A small gearmotor swings the tail of an animal figure through a rod and a 75 mm lever. Needed is the arm on the motor's shaft, which turns all the way round.

- Tail swing: at least 18° to each side, and no more than 22°, which keeps the tail's root clear of the body.
- Shaft: 11 mm across with two flats 8 mm apart; this seat is 7.5 mm long, from a shoulder to an M8 thread for a nut and washer.
- The rod hangs on an M8 bolt that screws into the arm.
- Torque: 8 Nm at the current limit, in both directions.
- Frame tubes stand 87 mm from the shaft's axis on two sides.
- Quantity: 20 a year.

The throw comes first. On a 75 mm lever, 18° needs 23 mm and 22° allows 28 mm; 26 mm gives 20°. The tip then sweeps a radius of 37 mm, far inside the 87 mm that is free.

Thickness follows from the shaft. Its seat is 7.5 mm long, so an 8 mm plate stands half a millimetre proud and the nut clamps the arm, not the end of the seat. The same 8 mm gives the M8 bolt a full thread.

The hole is broached to the two flats with 0.04 mm of play, because a loose fit would hammer at each reversal. At 8 Nm each flat presses with about 1,600 N on half its width, some 28 mm²: 57 MPa on average. The pressure rises from the middle of the flat to twice that at its edge, about 113 MPa, which S355 bears easily.

The outline is laser-cut, with 8 mm of steel round the shaft and 7 mm round the bolt. Zinc plating protects it and keeps the fit.

The model, in FreeCAD:

```python
"""Tail crank."""

import math
import FreeCAD as App
import Part
from FreeCAD import Vector

SMALL = dict(seat=(11, 8), crank=8)
SEAT_PLAY = 0.04
TAIL_CRANK = 26


def polar(start, length, angle):
    return Vector(start[0] + length * math.cos(math.radians(angle)), start[1] + length * math.sin(math.radians(angle)), 0)


def belt(a, b):
    """The face inside a belt that runs anticlockwise round two wheels (x, y, radius) that lie along x."""
    (x0, y0, r0), (x1, y1, r1) = a, b
    outward = math.degrees(math.asin((r0 - r1) / (x1 - x0))) - 90
    a0, b0 = polar((x0, y0), r0, outward), polar((x1, y1), r1, outward)
    b1, a1 = polar((x1, y1), r1, -outward), polar((x0, y0), r0, -outward)
    edges = [
        Part.LineSegment(a0, b0).toShape(),
        Part.Arc(b0, Vector(x1 + r1, y1, 0), b1).toShape(),
        Part.LineSegment(b1, a1).toShape(),
        Part.Arc(a1, Vector(x0 - r0, y0, 0), a0).toShape(),
    ]
    return Part.Face(Part.Wire(edges))


motor = SMALL
throw = TAIL_CRANK
thread = 8
play = SEAT_PLAY

d, flats = motor["seat"]
height = motor["crank"]

part = belt((0, 0, d / 2 + motor["crank"]), (throw, 0, 1.4 * thread)).extrude(Vector(0, 0, height))
part = part.cut(Part.makeCylinder(thread / 2, height + 2, Vector(throw, 0, -1)))

seat = Part.makeCylinder((d + play) / 2, height + 2, Vector(0, 0, -1))
seat = seat.common(Part.makeBox(flats + play, 2 * d, height + 4, Vector(-(flats + play) / 2, -d, -2)))
part = part.cut(seat)

result = part
Part.show(result)
```
